A small quadcopter has a hatch in its belly, through which a downward camera is reached and looks out; this part closes it. With z up from the ground and −y forward, the hatch spans x ±8.4 and y −29.4 to −13, with 2 mm corners, in a floor from z 9 to 10.5. Above it, pilot holes for 1.4 mm screws start at (±5, −26.4, 11.2), a ledge at z 10.5 overlaps the last 1 mm at the rear, and the camera's 4 mm lens points down at (0, −19.5) with its tip at z 9.7. The outside should stay flush; it sees only handling and dust, and 50,000 are needed a year.

The lens reaches down to z 9.7, inside the thickness of the floor, so the cover needs a hole and not a window in front of it. The hole is 5 mm wide at the inner face, 0.5 mm clear of the lens all round, and flares at 20° a side so that its edge stays out of the wide view.

The cover is an ABS moulding, 1.5 mm thick like the floor and 0.15 mm smaller than the hatch on each side. Two low bosses rise 0.7 mm to meet the pilot holes. Wells of 3 mm sink the screw heads and leave 1 mm of plastic under them. Both screws are at the front; at the rear the ledge keeps the cover from being pushed in. Everything opens along one direction, so the mould needs no slide.

The part in OpenSCAD (millimetres):

```openscad
// Belly cover.

$fn = 96;

WALL = 1.5;
DRAFT = 1;  // outer walls
PLAY = 0.15;
SMALL_HOLE = 1.6;
SMALL_WELL = 3;
BELLY_Z = 9;
HATCH = [-8.4, 8.4, -29.4, -13];  // x0, x1, y0, y1
HATCH_R = 2;
HATCH_SCREW = [5, -26.4];
HATCH_SEAT = 10.2;
HATCH_TOP = 11.2;
FLOW_Y = -19.5;
FLOW_LENS = 4;
SIDES = [1, -1];
EPS = 0.01;

top = BELLY_Z + WALL;

function lean(height, angle = DRAFT) = abs(height) * tan(angle);

// The hatch plate, with round corners and walls that narrow toward the top.
module plate() {
    r = HATCH_R - PLAY;
    hull()
        for (x = [HATCH[0] + HATCH_R, HATCH[1] - HATCH_R],
             y = [HATCH[2] + HATCH_R, HATCH[3] - HATCH_R])
            translate([x, y, BELLY_Z])
                cylinder(h = WALL, r1 = r, r2 = r - lean(WALL));
}

// A round boss or core pin, of diameter d at z0, that narrows by its draft toward z1.
// It runs on along its slope by before and after, past z0 and z1.
module peg(d, z0, z1, draft, before = 0, after = 0) {
    height = abs(z1 - z0);
    translate([0, 0, z0])
        rotate([z1 > z0 ? 0 : 180, 0, 0])
            translate([0, 0, -before])
                cylinder(h = height + before + after,
                         r1 = d / 2 + lean(before, draft),
                         r2 = d / 2 - lean(height + after, draft));
}

module at_screws() {
    for (side = SIDES)
        translate([side * HATCH_SCREW[0], HATCH_SCREW[1], 0])
            children();
}

difference() {
    union() {
        plate();
        at_screws()
            peg(SMALL_WELL + 2.2, top, HATCH_TOP, 10, before = EPS);
    }

    translate([0, FLOW_Y, 0])
        peg(FLOW_LENS + 1, top, BELLY_Z, -20, before = EPS, after = EPS);

    at_screws() {
        peg(SMALL_WELL, HATCH_SEAT, BELLY_Z, -DRAFT, after = EPS);
        peg(SMALL_HOLE, HATCH_SEAT, HATCH_TOP, 0, before = EPS, after = EPS);
    }
}
```
